- Guides two gripper jaws along X and contains the air cylinder that drives them. Datum: centre of the robot face, Z toward the jaws, front at −Y.
- Robot: 100 × 56 pattern, M8 from below or M6 from above, 12 mm sleeves. Alternatively M8 bolts along Y at X ±50, Z 27.
- Jaws: 25.94 wide, 36.6 over three ribs a side (15° flanks, 6.5 pitch, lowest at Z 50), underside Z 46.2. They span X 1–80 closed, 17–96 open. Each may pull upward with 4,300 N.
- Piston: oval, 82.6 × 59.6 × 16; underside Z 3.5, rising 19. Its web must stop at Z 30. Rod 19.95, sealed.
- Wedge head on the rod: 60 × 21, down to Z 44.5.
- Cover: 85 × 72, Z 0.2–7, hollowed for the piston's 75 × 52 skirt. Its oval spigot, 82.84 × 59.84 with an O-ring, enters the cylinder up to Z 12.2.
- Top plate: 56 × 46, Z 73.8–76.3.
- Front: G1/8 ports at X ±37, Z 16; two 4 mm C-slot switches.
- Ends: a bracket on each, 22 wide, Z 16–31, seated at X ±68.5 with three M2.5 screws. It holds an upright M8 inductive switch at X ±74.5, Y 0, which senses a steel cam in the jaw, underside Z 46.5.
- 8 bar, dry air; 1,500 a year.

The guide and the cylinder have to stay square to each other, so both are cut in one block of 7075-T6. Milling suits 1,500 a year, and the rib grooves are broached straight through. Hard anodising gives the steel jaws a surface to slide on.

The block is 192 mm long, so an open jaw ends flush and stays guided over its whole length. Behind the grooves the walls are 17.5 mm thick, less at the bolt bores.

The cylinder is an 83 × 60 mm oval with 6 mm side walls; above its mouth the switch slots leave 1.7 mm, which brings the switches close to the piston. Its roof thins to 4 mm under the channel; as a 26 mm clamped strip at 8 bar it sees 0.8 × 26² / (2 × 4²) = 17 MPa.

A 32 mm boss hangs from the roof to Z 30. It stops the piston and lengthens the rod's guide to 14 mm. A shallow pocket in the channel floor takes the wedge head when the jaws are closed.

The part in CadQuery (millimetres):

```python
"""Housing."""

import cadquery as cq
from math import radians, tan

BODY_L, BODY_W, BODY_H = 192, 72, 76
BLOCK_L, BLOCK_H = 125, 31
TOP_CHAMFER = 8
CORNER_L = 13  # the upright corners are bevelled CORNER_L x TOP_CHAMFER
NOTCH_L, NOTCH_H = 85.2, 7  # between the feet, for the base cover
PAD_T, PAD_R = 6, 5.5  # the pads that carry the sensor brackets
LEAD_IN, EDGE, TAP_LEAD = 0.5, 0.3, 0.2  # chamfers of bores, of seats and edges, and of tapped holes
SEAL_LEAD, SEAL_LEAD_ANGLE = 2, 20  # the cones that gather the seals, in the cylinder's mouth and on the rod
SEAL_FLARE = SEAL_LEAD * tan(radians(SEAL_LEAD_ANGLE))
STATIC_CORD = 1.5  # of the O-rings that stand still
FLOOR_Z = 46
CHANNEL_W, GUIDE_W = 26, 37
RIBS, RIB_PITCH, FIRST_RIB = 3, 6.5, 4
RIB_ROOT, FLANK_ANGLE = 4.9, 15
RIB_HEIGHTS = [FIRST_RIB + i * RIB_PITCH for i in range(RIBS)]
RELIEF_X, RELIEF_W, RELIEF_DEPTH, RELIEF_R = 80, 10, 1.5, 4.5  # in the floor's ends only: further in, the jaws shut the way to the wedge
POCKET_L, POCKET_W, POCKET_R, POCKET_Z = 66, 23, 4.5, 44  # the wedge dips in here when closed
BORE_L, BORE_W, ROOF_Z = 83, 60, 40
STRAIGHT = BORE_L - BORE_W  # of the cylinder's oval, and of those that follow it
ROD_D = 20
BOSS_D, BOSS_Z = 32, 30  # stops the piston, and makes the rod's guide so long that it bears one jaw's force alone
ROD_GROOVE_D = 24.1
ROD_GROOVE_W = 3.3
ROD_GROOVE_Z = 37
MOUNT_X, MOUNT_Y = 50, 28
MOUNT_THREAD, MOUNT_THREAD_DEPTH, MOUNT_HOLE = 8, 19, 6.8
MOUNT_BORE, MOUNT_BORE_Z = 11, 40
MOUNT_SEAT, MOUNT_SEAT_DEPTH = 12, 3.5
CROSS_Z, CROSS_BORE = 27, 14  # side mounting with M8
CROSS_HOLE, CROSS_BORE_DEPTH = 8.5, 18
G18 = 9.728
G18_CORE = 8.8
PORT_X, PORT_Z = 37, 16
PORT_THREAD, PORT_DEPTH = 8, 11.5
DUCT_D, DUCT_Y = 4, -25  # upright channel behind each port
DUCT_RING, DUCT_RECESS = 5, 1.1  # an O-ring seals each channel to the cover
INLET_D, INLET_H, INLET_DEPTH = 20, 2.5, 5.5  # relief at the roof that joins channel B to the cylinder
PLUG_D = 5
PURGE_Z = FLOOR_Z + RIB_HEIGHTS[1]
PURGE_THREAD, PURGE_DEPTH, PURGE_HOLE = 6, 9, 1.5  # leads into the middle groove
SLOT_X, SLOT_D, SLOT_MOUTH, SLOT_Y, SLOT_END = 3, 4.2, 3.2, -33.8, 51.5
LABEL_L = 45
LABEL_W = 12
LABEL_X = 40.5
LABEL_Z = 56.5
LABEL_GAP, LABEL_DEPTH = 0.25, 0.4
PLATE_L, PLATE_W, PLATE_T, PLATE_R = 56, 46, 2.5, 5
PLATE_Z, PLATE_GAP = 73.8, 0.2  # its top lies 0.7 under the finger faces, so fingers pass over it
PLATE_SCREWS = [(sx * 22, sy * 17.5) for sx in (1, -1) for sy in (1, -1)]
PLATE_SCREW = 3
PLATE_THREAD = 7
PLATE_DRILL = 8
COVER_SCREWS = [(s * x, y) for x, y in ((28, -30), (32, 30)) for s in (1, -1)]  # the back pair stands wider, so the cover fits one way only
COVER_SCREW = 5
COVER_THREAD, COVER_DRILL = 13.5, 15.5
BRACKET_T = 12
BRACKET_W = 22
BRACKET_H = 15
BRACKET_X, BRACKET_Z = BLOCK_L / 2 + PAD_T, BLOCK_H - BRACKET_H / 2
SWITCH_HOLE = 8.5
SWITCH_WINDOW, SWITCH_LIP = 6.5, 0.6  # the switch stops on this lip of the floor, 1.1 from the cam
SWITCH_X = BRACKET_X + BRACKET_T / 2
BRACKET_SCREWS = [(0, -7.5), (3.5, 7.5), (-3.5, 7.5)]  # two hold it; the first closes the slit on the switch, and is only snug while none is fitted
BRACKET_SCREW = 2.5
BRACKET_THREAD, BRACKET_DRILL = 7.5, 9
TAP_DRILL = {2: 1.6, 2.5: 2.05, 3: 2.5, 5: 4.2, 8: 6.8, 10: 8.5, G18: G18_CORE}
DRILL_POINT = tan(radians(20))  # 140 degree drills
MOUNTS = [(sx * MOUNT_X, sy * MOUNT_Y) for sx in (1, -1) for sy in (1, -1)]
DUCTS = [(PORT_X, DUCT_Y), (-PORT_X, DUCT_Y)]
DUCT_ENDS = (PORT_Z, ROOF_Z - 0.5)
FRONT = cq.Plane((0, -BODY_W / 2, 0), (1, 0, 0), (0, -1, 0))
BACK = cq.Plane((0, BODY_W / 2, 0), (-1, 0, 0), (0, 1, 0))
PADS = [cq.Plane((s * BRACKET_X, 0, BRACKET_Z), (0, 0, 1), (s, 0, 0)) for s in (1, -1)]


def turned(profile):
    """A solid of revolution about Z through (radius, z) points."""
    return cq.Workplane("XZ").polyline(profile).close().revolve(360, (0, 0, 0), (0, 1, 0))


def bore(*steps, lead=LEAD_IN, point=False):
    """A stepped hole down from z = 0 through (diameter, depth) steps, with a lead-in and a drill's point."""
    profile, top = [(0, 0), (steps[0][0] / 2 + lead, 0)], lead
    for d, depth in steps:
        profile += [(d / 2, -top), (d / 2, -depth)]
        top = depth
    profile.append((0, -top - point * DRILL_POINT * steps[-1][0] / 2))
    return turned(list(dict.fromkeys(profile)))


def tapped(d, thread, drill, lead=TAP_LEAD):
    """A blind tapped hole down from z = 0."""
    return bore((d, thread), (TAP_DRILL[d], drill), lead=lead, point=True)


def placed(tool, places):
    """Copies of a tool, one at each place."""
    return cq.Workplane().newObject([tool.val().moved(place) for place in places])


def below(x, y, z):
    """A place on a face that looks down."""
    return cq.Location((x, y, z), (1, 0, 0), 180)


def on(plane, *points):
    """Places at (x, y) points of a plane."""
    return [cq.Location(plane) * cq.Location((x, y, 0)) for x, y in points]


def rib_half(y):
    """Half the thickness of a guide rib at the distance y from the middle."""
    return RIB_ROOT / 2 - (y - CHANNEL_W / 2) * tan(radians(FLANK_ANGLE))


def guide_section(flank, bottom, above):
    """The multi-tooth section as (y, z) points from the channel's floor; flank is half a rib, from its root to its tip, and above is the side over the ribs."""
    side = [(flank[0][0], bottom)]
    for z in RIB_HEIGHTS:
        side += [(y, z - half) for y, half in flank] + [(y, z + half) for y, half in reversed(flank)]
    side += above
    return side + [(-y, z) for y, z in reversed(side)]


def channel_section():
    return guide_section([(y, rib_half(y)) for y in (CHANNEL_W / 2, GUIDE_W / 2)], 0, [(CHANNEL_W / 2, BODY_H - FLOOR_Z)])


def inlet(depth):
    """The middle of the relief at the roof when it reaches so deep into the wall toward channel B."""
    centre = cq.Vector(-STRAIGHT / 2, 0, ROOF_Z)
    return centre + (cq.Vector(*DUCTS[1], ROOF_Z) - centre).normalized() * ((BORE_W - INLET_D) / 2 + depth)


def bracket_places():
    """Both brackets on their pads, each with its slit to the front."""
    return [cq.Location(PADS[0]) * cq.Location((0, 0, 0), (0, 0, 1), 180), cq.Location(PADS[1])]


def bracket_screws():
    return [place * cq.Location((x, y, 0)) for place in bracket_places() for x, y in BRACKET_SCREWS]


# Guide block with bevelled corners and chamfered top edges
half = [(BODY_L / 2 - CORNER_L, -BODY_W / 2), (BODY_L / 2, TOP_CHAMFER - BODY_W / 2)]
half += [(x, -y) for x, y in reversed(half)]
guide = (
    cq.Workplane("XY", origin=(0, 0, BLOCK_H))
    .polyline(half + [(-x, -y) for x, y in half])
    .close()
    .extrude(BODY_H - BLOCK_H)
    .cut(
        cq.Workplane("YZ")
        .pushPoints([(BODY_W / 2, BODY_H), (-BODY_W / 2, BODY_H)])
        .polygon(4, 2 * TOP_CHAMFER)
        .extrude(BODY_L, both=True)
    )
)

# Cylinder block with a sloping pad at each end
foot = BLOCK_H - BRACKET_H
slope = (
    cq.Workplane("XZ")
    .polyline([(BLOCK_L / 2, 0), (BRACKET_X, 0), (BRACKET_X, foot), (BLOCK_L / 2, foot - PAD_T)])
    .close()
    .extrude(BODY_W, both=True)
)
block = (
    cq.Workplane("XY")
    .box(BLOCK_L, BODY_W, BLOCK_H, centered=(True, True, False))
    .union(cq.Workplane("XY").box(2 * BRACKET_X, BRACKET_W, BLOCK_H, centered=(True, True, False)))
    .edges("|Z")
    .edges(cq.selectors.BoxSelector((1 - BRACKET_X, -BRACKET_W, 0), (BRACKET_X - 1, BRACKET_W, BLOCK_H)))
    .fillet(PAD_R)
    .cut(slope)
    .cut(slope.mirror("YZ"))
    .cut(cq.Workplane("XY").box(NOTCH_L, BODY_W, NOTCH_H, centered=(True, True, False)))
)
housing = guide.union(block)

# Guide channel, floor reliefs, wedge pocket and the top plate's seat
channel = (
    cq.Workplane("YZ", origin=(0, 0, FLOOR_Z))
    .polyline(channel_section())
    .close()
    .extrude(BODY_L, both=True)
)
reliefs = (
    cq.Workplane("XY", origin=(0, 0, FLOOR_Z))
    .pushPoints([(BODY_L / 2, 0), (-BODY_L / 2, 0)])
    .rect(BODY_L - 2 * RELIEF_X, RELIEF_W)
    .extrude(-RELIEF_DEPTH)
    .edges("|Z")
    .fillet(RELIEF_R)
)
pocket = (
    cq.Workplane("XY", origin=(0, 0, POCKET_Z))
    .rect(POCKET_L, POCKET_W)
    .extrude(FLOOR_Z - POCKET_Z)
    .edges("|Z")
    .fillet(POCKET_R)
)
seat = (
    cq.Workplane("XY", origin=(0, 0, PLATE_Z))
    .rect(PLATE_L + 2 * PLATE_GAP, PLATE_W + 2 * PLATE_GAP)
    .extrude(PLATE_T)
    .edges("|Z")
    .fillet(PLATE_R + PLATE_GAP)
)
housing = housing.cut(channel).cut(reliefs).cut(pocket).cut(seat)
housing = housing.cut(
    placed(tapped(PLATE_SCREW, PLATE_THREAD, PLATE_DRILL), [cq.Location((x, y, PLATE_Z)) for x, y in PLATE_SCREWS])
)

# Oval cylinder with its lead-in, rod boss, rod bore and seal groove
mouth = cq.Workplane("XY", origin=(0, 0, NOTCH_H))
housing = (
    housing.cut(mouth.slot2D(BORE_L, BORE_W).extrude(ROOF_Z - NOTCH_H))
    .cut(
        mouth.slot2D(BORE_L + 2 * SEAL_FLARE, BORE_W + 2 * SEAL_FLARE)
        .extrude(SEAL_LEAD, taper=SEAL_LEAD_ANGLE)
    )
    .union(cq.Workplane("XY", origin=(0, 0, BOSS_Z)).circle(BOSS_D / 2).extrude(ROOF_Z - BOSS_Z))
    .cut(bore((ROD_D, POCKET_Z - BOSS_Z), lead=EDGE).translate((0, 0, POCKET_Z)))
    .cut(
        cq.Workplane("XY", origin=(0, 0, ROD_GROOVE_Z - ROD_GROOVE_W / 2))
        .circle(ROD_GROOVE_D / 2)
        .extrude(ROD_GROOVE_W)
    )
    .cut(placed(tapped(COVER_SCREW, COVER_THREAD, COVER_DRILL), [below(x, y, NOTCH_H) for x, y in COVER_SCREWS]))
)

# Air: A leads down to the cover, B up to the roof
housing = (
    housing.cut(placed(tapped(G18, PORT_THREAD, PORT_DEPTH), on(FRONT, (PORT_X, PORT_Z), (-PORT_X, PORT_Z))))
    .cut(placed(tapped(PLUG_D, PURGE_THREAD, PURGE_DEPTH), on(FRONT, (0, PURGE_Z))))
    .cut(cq.Workplane(FRONT).moveTo(0, PURGE_Z).circle(PURGE_HOLE / 2).extrude(-BODY_W / 2))
)
for (x, y), end in zip(DUCTS, DUCT_ENDS):
    duct = bore((DUCT_RING + 2 * STATIC_CORD, DUCT_RECESS), (DUCT_D, end - NOTCH_H), lead=0, point=True)
    housing = housing.cut(placed(duct, [below(x, y, NOTCH_H)]))
housing = housing.cut(
    cq.Workplane("XY", origin=inlet(INLET_DEPTH).toTuple()).circle(INLET_D / 2).extrude(-INLET_H)
)

# Mounting holes: upright, and across from front to back
mount = bore((MOUNT_SEAT, MOUNT_SEAT_DEPTH), (MOUNT_THREAD, MOUNT_THREAD_DEPTH), (MOUNT_HOLE, BODY_H), lead=EDGE)
housing = housing.cut(placed(mount, [below(x, y, 0) for x, y in MOUNTS])).cut(
    cq.Workplane("XY", origin=(0, 0, MOUNT_BORE_Z)).pushPoints(MOUNTS).circle(MOUNT_BORE / 2).extrude(BODY_H)
)
for face, step in ((FRONT, (CROSS_BORE, CROSS_BORE_DEPTH)), (BACK, (MOUNT_SEAT, MOUNT_SEAT_DEPTH))):
    cross = bore(step, (CROSS_HOLE, BODY_W / 2), lead=EDGE)
    housing = housing.cut(placed(cross, on(face, (MOUNT_X, CROSS_Z), (-MOUNT_X, CROSS_Z))))

# Sensor slots, label recess, bracket threads and the holes that the inductive switches look through
slot = bore((SLOT_D, SLOT_END - NOTCH_H), lead=0, point=True)
switch = bore((SWITCH_HOLE, FLOOR_Z - SWITCH_LIP - BLOCK_H), (SWITCH_WINDOW, FLOOR_Z - BLOCK_H), lead=0)
housing = (
    housing.cut(placed(slot, [below(SLOT_X, SLOT_Y, NOTCH_H), below(-SLOT_X, SLOT_Y, NOTCH_H)]))
    .cut(
        cq.Workplane(FRONT)
        .pushPoints([(SLOT_X, SLOT_END / 2), (-SLOT_X, SLOT_END / 2)])
        .slot2D(SLOT_END + SLOT_MOUTH, SLOT_MOUTH, 90)
        .extrude(-(BODY_W / 2 + SLOT_Y))
    )
    .cut(
        cq.Workplane(FRONT)
        .pushPoints([(LABEL_X, LABEL_Z)])
        .slot2D(LABEL_L + 2 * LABEL_GAP, LABEL_W + 2 * LABEL_GAP)
        .extrude(-LABEL_DEPTH)
    )
    .cut(placed(tapped(BRACKET_SCREW, BRACKET_THREAD, BRACKET_DRILL), bracket_screws()))
    .cut(placed(switch, [below(SWITCH_X, 0, BLOCK_H), below(-SWITCH_X, 0, BLOCK_H)]))
)

result = housing
```
